Design the sprung skeleton for the left fore and hind wing of a flapping display dragonfly, two a year. A tacky stretched film will cover its belly side and pull at 21 N/m all round its opening, curling the wing toward the belly. Voltage slackens the film and the wing must spring open. It swings between 10° and 90° at about 8 Hz.

Distances are from the body's centreline and the thorax's middle, tail positive.
- Two plates, the spine and on its belly side the keel, clamp the root out to 3.5 mm. The keel is 46 mm long, with fully rounded ends. Bending may start at 4 mm.
- Pins: 1.6 mm at −16 and +16, 2 mm at −6, +6 and +20.5. This wing hooks on −16 and +6. The right wing meets it at the centreline, and its eyes, of 1.9 and 1.7 mm outer radius, sit round −6 and +16.
- The film's black patch, 37 mm along the body and from 4.1 to 15.5 mm out, must lie over the opening.
- Wing tips at least 55 mm out.

Draw it at 57°, with the lobes dished back 15° by the film.

The frame is hinge and return spring in one, so it needs a thin, tough sheet that springs back: 0.23 mm drawn PET, laser cut flat. The hinge strips are then heat set to 27.5°, and the film bends them the rest of the way.

- **Opening:** 39 × 12 mm, which clears the patch. It leaves two strips 3 mm wide, with 2.0 mN m of stiffness per radian. The keel's round ends free the strips' outer edges from 1.8 mm out, which makes them slightly softer.
- **Stress:** at 90° the strips are 62.5° past their set, so an even bend gives 4,000 × 0.115 × 1.09 / 12 = 42 MPa, against a yield of 100 MPa.
- **Corners:** rounded to 1.5 mm at the outer end and 0.8 mm at the root, where cracks would start.
- **Root:** 45 mm long, with closed eyes 0.8 mm wide round two pins and 0.2 mm of play. Notches leave 0.1 mm to the right wing's eyes.
- **Lobes:** two, with 5.2 mm tip radii, reaching 64 mm from the centreline when flat. The fork between them ends in a 0.4 mm radius.

CAD program (build123d, mm):

```python
"""Wing frame A left. The spring of one side: two lobes on two narrow strips, with the muscle's window between them.

Origin in the thorax's middle, on the root's bare face; x toward the tail, y out to the left, z toward the film.
"""

import functools
import math
from build123d import *

PLATE_T, BODY_W = 2.5, 7
TERMINAL_X, PEG_X, REAR_X = 16, 6, 20.5
TERMINAL_D = 1.6
PEG_D = 2
KEEL_PLAY = 0.2
ENDS, PEGS = (-TERMINAL_X, TERMINAL_X), (-PEG_X, PEG_X, REAR_X)
PINS = {x: TERMINAL_D for x in ENDS} | {x: PEG_D for x in PEGS}
FRAME_T = 0.23  # the spring, and the bar between window and fork that bears the film's pull: biaxially drawn PET, E 4 GPa, yield 100 MPa
ROOT_L = 45
SEAM, EYE_WALL = 0.1, 0.8  # left and right sheet meet under the keel, each hooked on two pins by closed eyes
EYES = {1: (-TERMINAL_X, PEG_X), -1: (-PEG_X, TERMINAL_X)}  # by the wing's hand
LIP = 0.5  # the film stays on the frame until it is this far clear of the plates' edges
CURL_START, CURL_L = BODY_W / 2 + LIP, 12  # the window's span, along which the two strips bend
CURL_END = CURL_START + CURL_L
WINDOW_L = 39
CORNER_R, INNER_CORNER_R = 1.5, 0.8
LOBE_R = 5.2
FORE_LOBE, HIND_LOBE = (-19, 59, 22, 181), (13.3, 59, 10, 160)
FORK_X, FORK_SPAN, FORK_R = -1.5, 18.5, 0.4
DISH_SPAN, DISH_SLANT, DISH_L = 18, 45, 8
DISH_LINES = [Pos(end * ROOT_L / 2, DISH_SPAN - CURL_END) * Rot(0, 0, -end * DISH_SLANT) for end in (-1, 1)]
ANGLES = {"A": {"left": 57, "right": 57}, "B": {"left": 76, "right": 76}, "C": {"left": 26, "right": 48}}
DISHES = {"A": {"left": -15, "right": -15}, "B": {"left": -15, "right": -15}, "C": {"left": -15, "right": -30}}
FACING = {"A": 1, "B": 1, "C": -1}  # of the display's three dragonflies, only C has its wings film side to the spine, and so curling toward its back
SIDES = {"left": 1, "right": -1}


def point(place, x=0, y=0, z=0):
    return (place * Pos(x, y, z)).position


def way(place, x, y, z):
    return point(place, x, y, z) - place.position


def curled(span, z, angle):
    """y and z of the point of a wing that lies at span and z while the wing is flat."""
    turn = math.radians(angle) * min(max(span - CURL_START, 0), CURL_L) / CURL_L
    centre = FRAME_T / 2 + CURL_L / math.radians(angle)
    beyond = max(span - CURL_END, 0)
    return (min(span, CURL_START) + (centre - z) * math.sin(turn) + beyond * math.cos(turn),
            centre - (centre - z) * math.cos(turn) + beyond * math.sin(turn))


def wing_base(angle):
    """Where the curl ends and the lobes begin, on the frame's bare face."""
    return Pos(0, *curled(CURL_END, 0, angle)) * Rot(angle, 0, 0)


def bend_length(length, angle, z, thickness):
    """How much of a layer lies in a bend that takes this length of the frame."""
    return length - math.radians(angle) * (z + thickness / 2 - FRAME_T / 2)


def hand(fly, side):
    """1 for a wing on the +y side when z points to its film, -1 for its mirror image."""
    return SIDES[side] * FACING[fly]


def curl_section(z, thickness, angle):
    """One layer of the curl, seen along the body."""
    with BuildSketch(Plane.YZ) as section:
        with BuildLine():
            for face in (z, z + thickness):
                ThreePointArc(*(curled(span, face, angle) for span in (CURL_START, CURL_START + CURL_L / 2, CURL_END)))
            for span in (CURL_START, CURL_END):
                Line(curled(span, z, angle), curled(span, z + thickness, angle))
        make_face()
    return section.sketch


def window_stencil(angle):
    """A round-cornered rectangle that follows the curl and reaches through the frame."""
    with BuildPart(mode=Mode.PRIVATE) as stencil:
        extrude(curl_section(-PLATE_T / 2, PLATE_T, angle), WINDOW_L / 2, both=True)
        corners = stencil.edges().filter_by(lambda edge: math.isclose(edge.length, PLATE_T))
        fillet(corners.group_by(Axis.Y)[-1], CORNER_R)
        fillet(stencil.edges().filter_by(Axis.Z).group_by(Axis.Y)[0], INNER_CORNER_R)
    return stencil.part


def root_outline(hand):
    """What lies flat of a wing: a bar under the keel with two eyes, notched round the other pins and the other wing's eyes."""
    with BuildSketch(mode=Mode.PRIVATE) as root:
        with Locations((0, SEAM)):
            Rectangle(ROOT_L, CURL_START - SEAM, align=(Align.CENTER, Align.MIN))
        for x, d in PINS.items():
            hole = (d + KEEL_PLAY) / 2
            with Locations((x, 0)):
                if x in EYES[hand]:
                    Circle(hole + EYE_WALL)
                Circle(hole + EYE_WALL + SEAM if x in EYES[-hand] else hole, mode=Mode.SUBTRACT)
    return root.sketch


@functools.cache
def lobes(overhang=0):
    """Fore and hind wing of the left side, flat, from the end of the curl outward."""
    start = CURL_END - overhang
    front, rear, fork = (-ROOT_L / 2, overhang), (ROOT_L / 2, overhang), (FORK_X, FORK_SPAN - start)
    with BuildSketch(mode=Mode.PRIVATE) as outline:
        with BuildLine():
            for (x, span, first, last), ahead, behind in ((FORE_LOBE, front, fork), (HIND_LOBE, fork, rear)):
                tip = CenterArc((x, span - start), LOBE_R, first, last - first)
                TangentArc(tip @ 0, behind, tangent=-(tip % 0))
                TangentArc(tip @ 1, ahead, tangent=tip % 1)
            Line(front, rear)
        make_face()
        fillet(outline.vertices().sort_by_distance((*fork, 0))[0], FORK_R)
        if overhang:
            Rectangle(ROOT_L, overhang, align=(Align.CENTER, Align.MIN))
    return outline.sketch


def through_sections(sections):
    """A solid through four-cornered sections, corner to corner; a plain loft twists between such thin ones."""
    rails = [Edge.make_spline(list(corners), parameters=list(range(len(sections)))) for corners in zip(*sections)]
    ends = [Face(Wire.make_polygon(section)) for section in (sections[0], sections[-1])]
    return Solid(Shell([*ends, *(Face.make_surface_from_curves(rails[k - 1], rails[k]) for k in range(4))]))


def flap(n, past=0, overhang=0):
    """What lies of lobe n so far past its dish line, with that line as the x axis."""
    lobe = lobes(overhang).face().split(Plane.YZ.offset(FORK_X), (Keep.BOTTOM, Keep.TOP)[n])
    return (DISH_LINES[n].inverse() * lobe).split(Plane.ZX.offset(past))


@functools.cache
def dished_lobes(z, thickness, dish, overhang=0):
    """One layer of both lobes: plane at the root, then rolled by the dish, and plane again to the tips."""
    centre, rolled = FRAME_T / 2 + DISH_L / math.radians(dish), bend_length(DISH_L, dish, z, thickness)
    with BuildPart(mode=Mode.PRIVATE) as sheet:
        extrude(Pos(0, 0, z) * (lobes(overhang) - [line * flap(n, 0, overhang) for n, line in enumerate(DISH_LINES)]), thickness, dir=(0, 0, 1))
        for n, line in enumerate(DISH_LINES):
            sections = []
            for share in (0, 0.25, 0.5, 0.75, 1):
                turned = line * Pos(0, 0, centre) * Rot(share * dish, 0, 0) * Pos(0, -share * rolled, z - centre)
                a, b = flap(n, share * rolled, overhang).edges().sort_by(Axis.Y)[0].vertices().sort_by(Axis.X)
                sections.append([point(turned, v.X, v.Y, height) for v, height in ((a, 0), (b, 0), (b, thickness), (a, thickness))])
            add(through_sections(sections))
            extrude(turned * flap(n, rolled, overhang), thickness, dir=way(turned, 0, 0, 1))
    return sheet.part


fly = "A"
side = "left"

angle = ANGLES[fly][side]
with BuildPart() as frame:
    extrude(root_outline(hand(fly, side)), FRAME_T)
    extrude(curl_section(0, FRAME_T, angle), ROOT_L / 2, both=True)
    add(wing_base(angle) * dished_lobes(0, FRAME_T, DISHES[fly][side]))
    add(window_stencil(angle), mode=Mode.SUBTRACT)
    if hand(fly, side) < 0:
        mirror(about=Plane.XZ, mode=Mode.REPLACE)

result = frame.part
```
